The drive that rolls a robot's forearm goes into the elbow as one cartridge. This case holds it together. Datum: the elbow's front face, z forward, y to the elbow's top, on the roll axis.

- Elbow: bore 120 right through the front wall, which is 25.5 thick but only 16 toward -y, then a wider room; eight M5 threads on 131, the first 22.5 degrees from x; front face 144 wide.
- Reducer, from the front: pilot 90, seat at z -17, rim 110, eight M4 on 102.
- Gear on its back, 50 across, z -43 to -35, with screw heads to -46. It meshes with a 20 mm pinion, 33 off the axis toward -y.
- Motor behind: 38 square, pilot 30, M3 on 45.
- Crossed roller ring, 120 outside, z 5 to 21; a separate cap clamps its front.
- A 20 mm tube turns in a 20 x 32 x 7 seal at the back.
- An M5 cable post stands on the back, 20.5 off the axis toward +x.
- Grease ports, M8, 40 behind the face, on +x and +y, under holes in the elbow.
- Tilt up to 540 N m.

Reducer, roller ring and tube seal must share one axis, which makes this a turned piece. Aluminium 6061-T6 keeps weight off the elbow, and the ring and reducer bring their own hard tracks.

The body is 111 mm across behind, 4.5 mm clear of the elbow's bore all round as it goes in, then 119.9 where it fits the bore. A collar of 143 x 14 mm stops against the front face, and the cap's screws run through it into the elbow. The ring sits 9 mm deep in the collar; the cap holds the rest.

Behind the reducer, the 90 mm bore goes on as the gear room. The pinion's teeth reach 33 + 10 = 43 mm from the axis, against 45. That leaves a 10.5 mm wall, thick enough for the M4 threads. The back wall is 10 mm: 7 for the seal and a 3 mm lip behind it. The motor's pilot is bored into the same wall.

CAD program (CadQuery, mm):

```python
"""Roll case."""

import cadquery as cq

LEAD_IN = 0.5
WIDE_PLAY = 0.1
TIGHT = 0.01
PITCH = {3: 0.5, 4: 0.7}
TAP_DRILL = {3: 2.5, 4: 3.3}
CLEAR = {5: 5.5}

MOTOR_PILOT = 30
MOTOR_CIRCLE = 45
NOSE_BORE = 120
ROLL_CASE_CIRCLE = 131
ROLL_PORT = 40  # the grease ports lie so far behind the elbow's front face, on +x and +y
GEAR_MODULE = 1
GEAR_TEETH = 48
PINION_TEETH = 18
ROLL_RIM = 110
ROLL_PILOT = 90
ROLL_CIRCLE = 102
ROLL_SEAT = -17
ROLL_BACK = ROLL_SEAT - 40
ROLL_MOTOR_AT = (0, -GEAR_MODULE * (GEAR_TEETH + PINION_TEETH) / 2, ROLL_BACK)
ROLL_BEARING = (80, 120, 16)
ROLL_BEARING_Z = 5
COLLAR_D = 143
COLLAR_END = 14
TUBE_SEAL_Z = ROLL_BACK + 3
TIE_POST_AT = (20.5, 0, ROLL_BACK)

rim = (ROLL_RIM + 1) / 2
nose = (NOSE_BORE - WIDE_PLAY) / 2
collar = COLLAR_D / 2
pilot = ROLL_PILOT / 2
bearing = (ROLL_BEARING[1] + TIGHT) / 2
floor = ROLL_BACK + 10

# Half section (radius, z), with a chamfer on each corner that stands out
outside = [
    (rim - LEAD_IN, ROLL_BACK),
    (rim, ROLL_BACK + LEAD_IN),
    (rim, ROLL_SEAT - 6),
    (nose - LEAD_IN, ROLL_SEAT - 6),
    (nose, ROLL_SEAT - 6 + LEAD_IN),
    (nose, 0),
    (collar - LEAD_IN, 0),
    (collar, LEAD_IN),
    (collar, COLLAR_END - LEAD_IN),
    (collar - LEAD_IN, COLLAR_END),
]
inside = [
    (13.5 + LEAD_IN, ROLL_BACK),
    (13.5, ROLL_BACK + LEAD_IN),
    (13.5, TUBE_SEAL_Z - LEAD_IN),
    (13.5 + LEAD_IN, TUBE_SEAL_Z),
    (16, TUBE_SEAL_Z),
    (16, floor - LEAD_IN),
    (16 + LEAD_IN, floor),
    (pilot, floor),
    (pilot, ROLL_SEAT - LEAD_IN),
    (pilot + LEAD_IN, ROLL_SEAT),
    (rim, ROLL_SEAT),
    (rim, ROLL_BEARING_Z - LEAD_IN),
    (rim + LEAD_IN, ROLL_BEARING_Z),
    (bearing, ROLL_BEARING_Z),
    (bearing, COLLAR_END - LEAD_IN),
    (bearing + LEAD_IN, COLLAR_END),
]
case = (
    cq.Workplane("XZ")
    .polyline(outside + inside[::-1])
    .close()
    .revolve(360, (0, 0, 0), (0, 1, 0))
)

# Motor seat with its lead-in, and the bore for the pinion
motor = cq.Workplane("XY", origin=ROLL_MOTOR_AT)
case = (
    case.cut(motor.circle(MOTOR_PILOT / 2).extrude(4))
    .faces("<Z")
    .edges(cq.selectors.RadiusNthSelector(1))
    .chamfer(LEAD_IN)
)
case = case.cut(motor.circle(22 / 2).extrude(4 + 6.5))

# Motor screws
bolts = motor.polarArray(MOTOR_CIRCLE / 2, 45, 360, 4)
case = case.cut(bolts.circle(3 / 2).extrude(7))
case = case.cut(bolts.circle(TAP_DRILL[3] / 2).extrude(7 + 2 * PITCH[3]))

# Tie post
case = case.cut(cq.Workplane("XY", origin=TIE_POST_AT).circle(5 / 2).extrude(10))

# Cap screws through the collar
case = case.cut(
    cq.Workplane("XY")
    .polarArray(ROLL_CASE_CIRCLE / 2, 22.5, 360, 8)
    .circle(CLEAR[5] / 2)
    .extrude(COLLAR_END)
)

# Tapped holes in the seat
taps = cq.Workplane("XY", origin=(0, 0, ROLL_SEAT)).polarArray(ROLL_CIRCLE / 2, 0, 360, 8)
case = case.cut(taps.circle(4 / 2).extrude(-12))
case = case.cut(taps.circle(TAP_DRILL[4] / 2).extrude(-(12 + 2 * PITCH[4])))

# Grease ports: nipple on +x, plug on +y
case = case.cut(cq.Workplane("YZ", origin=(rim, 0, -ROLL_PORT)).circle(8 / 2).extrude(-11))
case = case.cut(cq.Workplane("XZ", origin=(0, rim, -ROLL_PORT)).circle(8 / 2).extrude(11))

result = case
```
